- The outermost claw of a toy dinosaur's left foot, used again on its left hand. It also carries the claws beside it.
- Datum: the centre of the limb's pin, on the face toward the limb. Forward is where the claws point.
- Limb pin: hexagonal end 3.8 mm long, 4.16 mm over its corners, with a collar that sets the face.
- Neighbouring claws: they lie against the datum face ahead of the limb. Their hexagonal peg, 3.12 mm over corners and 2.8 mm long, stands 9.5 mm ahead of the pin and 1 mm above it.
- On the foot, a rail's top edge runs 3.5 mm below the pin's centre.
- No working load beyond the weight of the neighbouring claws; children push it on and pull it off.
- 120,000 a year, in a toy's bright colour.

With no working load, the piece needs only a good grip on two pegs and the look of a claw. ABS, injection moulded, gives both.

It is 4.8 mm thick. A 4 mm hole goes right through for the limb's pin, so the hexagon goes in to its full length. The neighbours' peg gets a blind hole, 3 mm wide and 3 mm deep, so the outer face stays closed there.

The claw is about 23 mm long and runs to a blunt, faceted tip. Its outline is widest at mid-thickness and falls back to both faces. That makes the ridge of the claw, and it lets both mould halves draw off along the same line. The underside stays 3.2 mm below the pin, 0.3 mm clear of the rail.

The part in FreeCAD (millimetres):

```python
"""Left outer toe. The origin is on the limb pin's axis at mid-thickness, so the datum face is z = -2.4.

The claw points to -x, y is up and z points away from the limb.
"""

import FreeCAD as App
import Part
from FreeCAD import Vector

HOLE = 4
LEAD_IN = 0.25
TOE_T, TOE_PEG, TOE_PEG_D = 4.8, (-9.5, 1), 3
TOE_RIDGE = [(-16, 5.5), (-19.4, 1), (-19.2, -3.2), (-14.5, -3.2), (-12, -1.5), (-9, -3.2)]
TOE_SIDE = [(-13.8, 3), (-15.8, 0.6), (-15.8, -3), (-14.6, -3), (-12, -1.3), (-8.9, -3)]


def outline(corners, z):
    """A closed wire through corners (x, y) at height z, anticlockwise."""
    points = [Vector(x, y, z) for x, y in corners]
    return Part.makePolygon(points + points[:1])


def hole(x, y, z0, z1, d=HOLE):
    """A through hole with a lead-in at both mouths."""
    r = d / 2
    lower = Part.makeCone(r + LEAD_IN, r, LEAD_IN + 0.01, Vector(x, y, z0 - 0.01))
    bore = Part.makeCylinder(r, z1 - z0 - 2 * LEAD_IN, Vector(x, y, z0 + LEAD_IN))
    upper = Part.makeCone(r, r + LEAD_IN, LEAD_IN + 0.01, Vector(x, y, z1 - LEAD_IN))
    return bore.fuse([lower, upper])


def seat(x, y, z, depth, d=HOLE):
    """A blind hole for a peg."""
    r = d / 2
    mouth = Part.makeCone(r + LEAD_IN, r, LEAD_IN + 0.01, Vector(x, y, z - 0.01))
    bore = Part.makeCylinder(r, depth - LEAD_IN, Vector(x, y, z + LEAD_IN))
    return bore.fuse(mouth)


def toe_sections(heel_ridge, heel_side, levels):
    """Sections at the given heights, in turn the side and the ridge of a toe."""
    return [outline(TOE_RIDGE + heel_ridge if k % 2 else TOE_SIDE + heel_side, z) for k, z in enumerate(levels)]


def make_left_outer_toe():
    sections = toe_sections(
        [(2, -3.2), (3.5, -2), (3.5, 3), (-4, 7)],
        [(1.9, -3), (3.3, -1.9), (3.3, 2.7), (-3.5, 4.6)],
        (-TOE_T / 2, 0, TOE_T / 2),
    )
    toe = Part.makeLoft(sections, True, True)
    toe = toe.cut(hole(0, 0, -TOE_T / 2, TOE_T / 2))
    return toe.cut(seat(*TOE_PEG, -TOE_T / 2, 3, d=TOE_PEG_D))


result = make_left_outer_toe()
Part.show(result)
```
